Closes the outboard side of a robot's hub-motor wheel and carries its outer bearing. Datum: the rim's end face; distances outward are positive.

- Rim: 128 mm outside, bore 110 H7, six M4 threads on a 120 mm circle. The tyre's edge reaches a radius of 68 mm at this face.
- Bearing 6003, 35 x 10 mm, from +1 to +11 mm. Its inner ring slides on a fixed axle that ends at +10.5 mm, pushed outward by a wave washer.
- Encoder ring, 73.8 mm across and 3.5 mm thick, its back at +1 mm. Two M3 x 10 screws from outside, on a 57 mm circle, enter its threads by 3 mm.
- Stator: 100 mm across, 0.5 mm from the magnets in the rim.
- Load: about 500 N radially on the bearing in a bounce.
- The face is exposed to knocks, so no encoder screw head may stand out.
- 400 a year.

Bearing seat and rim spigot decide whether the motor's 0.5 mm gap stays even, so both are turned in one chucking, from aluminium. The spigot is 109.96 mm across and 2 mm long. The bearing's outer ring is pressed into a 34.98 mm seat.

Behind the bearing the bore narrows to 30 mm and runs 0.5 mm deeper. The outer ring has its shoulder, while the turning cover never touches the fixed inner ring.

The bearing reaches 11 mm beyond the rim, so the middle is a dome 13 mm high with a boss to 16 mm. An annular recess, 5 mm deep, takes the encoder's screws. It leaves 7 mm under their heads, so an M3 x 10 enters the ring by the required 3 mm, and the heads lie below the dome. A pocket of 74 mm centres the encoder ring.

The flange is 4 mm thick and 134 mm across. It overlaps the rim by 3 mm all round and backs up the tyre's edge.

The model, in build123d:

```python
"""Outer cover. z points outward from the tyre's middle plane, so the brief's datum, the rim's end face, lies at z = 22."""

from build123d import *

CLEAR = {3: 3.4, 4: 4.5, 6: 6.6}  # clearance holes
RIM_HALF = 22
RIM_STEP_BORE = 110
COVER_R, COVER_T, COVER_SCREW_R, COVER_SCREWS, SPIGOT_L, SPIGOT_PLAY = 67, 4, 60, 6, 2, 0.04
DOME_R, DOME_Z, DOME_BEVEL, BOSS_R, BOSS_Z, BOSS_BEVEL, RECESS_R, RECESS_Z = 51, 35, 3, 24, 38, 1.5, 33, 30
DIMPLES = [(16, 0.8), (9, 1.4)]  # the two steps in the boss's centre: diameter and depth
BEARING_D = 35
BEARING_W = 10
BEARING_ZS = (-22, 23)
HOUSING_FIT = BEARING_D - 0.02
RELIEF = 0.5
SEAL_D = 30
STATOR_R = 50
RING_D = 74
RING_SCREW_R = 28.5


def corners(sketch, *points):
    """The vertices of a sketch that lie at these points."""
    return [sketch.vertices().sort_by_distance((*p, 0))[0] for p in points]


def turned(profile, breaks=(), size=0.5):
    """A solid of revolution about z from (radius, z) corners; those numbered in breaks get a chamfer."""
    with BuildPart() as part:
        with BuildSketch(Plane.XZ) as half:
            with BuildLine():
                Polyline(*profile, close=True)
            make_face()
            if breaks:
                chamfer(corners(half, *[profile[k] for k in breaks]), size)
        revolve(axis=Axis.Z)
    return part.part


COVER_HOLES = PolarLocations(COVER_SCREW_R, COVER_SCREWS, 50).local_locations
RING_HOLES = PolarLocations(RING_SCREW_R, 2, 115).local_locations


def make_outer_cover_blank():
    spigot, face, back, seat = (RIM_STEP_BORE - SPIGOT_PLAY) / 2, RIM_HALF + COVER_T, RIM_HALF - SPIGOT_L, BEARING_ZS[1]
    floor = seat + BEARING_W
    return turned([(0, BOSS_Z), (BOSS_R - BOSS_BEVEL, BOSS_Z), (BOSS_R, BOSS_Z - BOSS_BEVEL), (BOSS_R, DOME_Z), (DOME_R - DOME_BEVEL, DOME_Z),
                   (DOME_R, DOME_Z - DOME_BEVEL), (DOME_R, face), (COVER_R, face),
                   (COVER_R, RIM_HALF), (spigot, RIM_HALF), (spigot, back), (STATOR_R + 1, back), (STATOR_R + 1, RIM_HALF), (RING_D / 2, RIM_HALF),
                   (RING_D / 2, seat), (HOUSING_FIT / 2, seat), (HOUSING_FIT / 2, floor), (SEAL_D / 2, floor), (SEAL_D / 2, floor + RELIEF), (0, floor + RELIEF)], [7, 10, 15])


with BuildPart() as part:
    add(make_outer_cover_blank())
    with BuildSketch(Plane.XY.offset(RECESS_Z)):
        Circle(RECESS_R)
        Circle(BOSS_R, mode=Mode.SUBTRACT)
    extrude(amount=DOME_Z - RECESS_Z, mode=Mode.SUBTRACT)
    with Locations((0, 0, BOSS_Z)):
        for d, depth in DIMPLES:
            Hole(d / 2, depth)
    with Locations(*COVER_HOLES):
        Hole(CLEAR[4] / 2)
    with Locations(*RING_HOLES):
        Hole(CLEAR[3] / 2)

result = part.part
```
